- Ends a carriage's run between two rails, and holds the rubber buffer that it meets.
- Datum: midway between the rails, at half their height.
- The rails are channels that face each other. Their webs' inner faces are 148 mm apart, and there are 46.8 mm between flanges. Each web has two 6.6 mm holes, 13 mm above and below the datum.
- The buffer is 50 mm in diameter and 50 mm long, with an M10 stud. Its centre is 18 mm below the datum, to meet the carriage squarely.
- A belt 25 mm wide runs through along the middle. Its underside is 10.6 mm above the datum.
- A run into the buffer at full speed brings 30 J, taken in 25 mm of squeeze.
- Outdoors. Ten a year.

Taking 30 J in 25 mm means a peak force of about 2 × 30 / 0.025 = 2,400 N. The stop acts as a beam between the rails. At the buffer's threaded hole 40 mm of height remains, and a plate 12.7 mm thick sees about 69 MPa there. 6061-T6 carries that.

The thickness also leaves room for M6 threads in the ends. Two at each end, 16 mm deep, take the screws that come in through the rails' webs. Each end carries 1,200 N, but the buffer pushes 18 mm below the middle of the two screws, which are 26 mm apart. So the lower one takes 1,200 × (1/2 + 18/26) = about 1,430 N, and the upper one about 230 N the other way. On the 20.1 mm² of an M6 thread 1,430 N is 71 MPa of shear, which a stainless screw carries.

The body is 44.8 mm high, so it slips between the flanges with 1 mm to spare above and below. A 50 mm square pad hangs lower and backs the whole buffer. Above it, a notch 33 mm wide gives the belt 4 mm on each side and 3.6 mm beneath.

The outline is laser-cut, and the threads are drilled and tapped afterwards.

The part in CadQuery (millimetres):

```python
"""End stop. Screwed between the rails' webs; the belt passes through its notch."""

import cadquery as cq

RAIL_H = 50.8
RAIL_WALL = 2
RAIL_X = 76
STOP_T = 12.7
STOP_SCREW = 13
STOP_PLAY = 1
BUFFER_D = 50
BUFFER_DROP = 18
TRACK_BELT_W = 25
PULLEY_PLAY = 4
PITCHES = {3: 0.5, 4: 0.7, 5: 0.8, 6: 1, 8: 1.25, 10: 1.5, 12: 1, 16: 2, 20: 1.5}  # M12 and M20 are fine threads
X = cq.Vector(1, 0, 0)
Z = cq.Vector(0, 0, 1)

STOP_HALF = RAIL_X - RAIL_WALL
# at, along, d, depth, tapped, blind
STOP_BORES = [((0, -BUFFER_DROP, STOP_T), -Z, 10, STOP_T, True, False)] + [((i * STOP_HALF, j * STOP_SCREW, STOP_T / 2), X * -i, 6, 16, True, True) for i in (-1, 1) for j in (-1, 1)]


def pilot(d, depth, tapped, blind):
    """Diameter and full-size depth of the drill."""
    pitch = PITCHES[d] if tapped else 0
    return round(d - pitch + 0.01, 1), depth + 2 * pitch * blind


def drilled(bores):
    tools = []
    for at, along, d, depth, tapped, blind in bores:
        r = d / 2
        drill_d, drill_depth = pilot(d, depth, tapped, blind)
        point = [(drill_d / 2, depth), (drill_d / 2, drill_depth), (0, drill_depth + 0.3 * drill_d)] if blind else [(0, depth)]
        tool = (
            cq.Workplane("XZ")
            .polyline([(0, 0), (r, 0), (r, depth), *point])
            .close()
            .revolve(360, (0, 0, 0), (0, 1, 0))
        )
        tools.append(tool.val().moved(cq.Plane(at, normal=along).location))
    return tools


stop = (
    cq.Workplane("XY")
    .rect(2 * STOP_HALF, RAIL_H - 2 * (RAIL_WALL + STOP_PLAY))
    .extrude(STOP_T)
    .moveTo(0, -BUFFER_DROP)
    .rect(BUFFER_D, BUFFER_D)
    .extrude(STOP_T)
    .moveTo(0, BUFFER_D / 2 - BUFFER_DROP + RAIL_H / 2)
    .rect(TRACK_BELT_W + 2 * PULLEY_PLAY, RAIL_H)
    .cutThruAll()
    .edges("|Z")
    .fillet(3)
)
for tool in drilled(STOP_BORES):
    stop = stop.cut(cq.Workplane(obj=tool))

result = stop
```
